The lid of a pharmaceutical mixer has a round hand port. An elastic bung closes it, swelled by a wing nut.

- The port's neck is 150 mm inside and 154 outside, and stands 4 mm above the lid.
- A fixed grid closes the neck 32 mm below its upper edge.
- Two discs of 140 mm squeeze the bung between them, drawn together by an M12 bolt through the middle. The lower disc and the bolt's head take 10.5 mm.
- One hand puts it in and lifts it out, without tools.
- It must keep powder and spray in, touch the product safely, and stand washing at 80 °C.
- We make 12 a year.

The material must swell under a hand-turned nut and stand 80 °C beside the product, which points to silicone. Silicone this soft gives way under a lathe tool, so the bung is cast, not turned. A steel press mould would never pay at 12 a year, but a plain one turned from aluminium does: two-part silicone of a food-contact grade is poured in and cures there, and the bung is soft enough to spring out past its grooves. The mould is made larger by the silicone's shrinkage.

Its lower part fits the neck with almost no squeeze, 150.06 in 150, so that it slides in by hand. The wing nut does the sealing. The first 3 mm taper from 148 as a lead-in. It goes 16 mm deep: with disc and bolt head that makes 26.5, and leaves 5.5 mm above the grid.

The head is 178 across and 20 thick. It rests on the neck's edge, so the bung can't drop in, and overhangs the neck by 12 mm all round. The neck stands only 4 mm above the lid, so no finger gets under the head: the hand loosens the wing nut and lifts the bung by it, as the bolt and the lower disc bring the bung along. The bore is 12 mm, close on the bolt. Two small V-grooves run round the head.

The model, in OpenSCAD:

```openscad
// Port bung.

$fn = 256;

PORT_D = 154;
PORT_T = 2;
BUNG_D = 178;
BUNG_T = 20;
BUNG_IN = 16;
BUNG_NOTCH = 1.5;
BUNG_NOTCH_Z = [6, 12];

r = BUNG_D / 2;
inner = PORT_D / 2 - PORT_T;
flank = BUNG_NOTCH * tan(30);
ribs = [
    for (z = BUNG_NOTCH_Z)
        for (p = [[r, z - flank], [r - BUNG_NOTCH, z], [r, z + flank]])
            p
];

// the wing nut swells it in the neck
module bung() {
    rotate_extrude()
        polygon(concat(
            [
                [6, -BUNG_IN],
                [inner - 1, -BUNG_IN],
                [inner + 0.03, 3 - BUNG_IN],
                [inner + 0.03, 0],
                [r, 0]
            ],
            ribs,
            [
                [r, BUNG_T - 2],
                [r - 2, BUNG_T],
                [6, BUNG_T]
            ]
        ));
}

bung();
```
